The top hem of a fabric bellows hangs from this part, under the moving frame of a simulator. From the bellows' centre, a clamp frame of 656 × 516 mm with an opening of 632 × 492 presses the hem up against it; its M4 threads are at x 0 and ±220, y ±252, and at x ±322, y ±160, for screws put in from above. The part is welded under two lengthwise beams, 60 mm wide at y ±94, and a cross beam that starts at x 333. A tube round the frame limits it to y ±269, and behind to x −410. It carries only the bellows' weight and pull, indoors, and 60 are made a year.

The hem needs a flat face all round and little strength, so I take a 3 mm ring of S235, laser cut in one piece. One piece keeps the ten 4.5 mm holes in line with the clamp frame's threads.

The opening matches the clamp's, 632 × 492. Outside, the ring measures 716 × 530. Along the sides that leaves 19 mm, which covers the clamp and stays 4 mm off the frame's tube. At the ends it is 42 wide, so that the front edge reaches 25 mm under the cross beam and can be welded there.

The front screws sit 11 mm behind that beam and outside the lengthwise ones, so a key reaches them from above.

The model, in CadQuery:

```python
"""Bellows ring."""

import cadquery as cq

CLEAR = {3: 3.4, 4: 4.5, 5: 5.5, 6: 6.6, 8: 9, 10: 11, 12: 13.5}
BELLOWS_L = 708
BELLOWS_W = 568
CLAMP_W = 12
CLAMP_SET = 26
CLAMP_L, CLAMP_B = BELLOWS_L - 2 * CLAMP_SET - CLAMP_W, BELLOWS_W - 2 * CLAMP_SET - CLAMP_W  # between screw lines
CLAMP_ALONG, CLAMP_ACROSS = (-220, 0, 220), (-160, 160)
CLAMP_SCREWS = [(x, s * CLAMP_B / 2) for x in CLAMP_ALONG for s in (-1, 1)] + [(s * CLAMP_L / 2, y) for y in CLAMP_ACROSS for s in (-1, 1)]
OPENING_L, OPENING_W = CLAMP_L - CLAMP_W, CLAMP_B - CLAMP_W
SKIRT_RING_L, SKIRT_RING_W, RING_T = 716, 530, 3  # carries the bellows

opening = (
    cq.Workplane("XY")
    .rect(OPENING_L, OPENING_W)
    .extrude(RING_T)
    .edges("|Z")
    .fillet(6)
)

result = (
    cq.Workplane("XY")
    .rect(SKIRT_RING_L, SKIRT_RING_W)
    .extrude(RING_T)
    .edges("|Z")
    .fillet(6)
    .cut(opening)
    .faces(">Z")
    .workplane(origin=(0, 0, RING_T))
    .pushPoints(CLAMP_SCREWS)
    .hole(CLEAR[4])
)
```
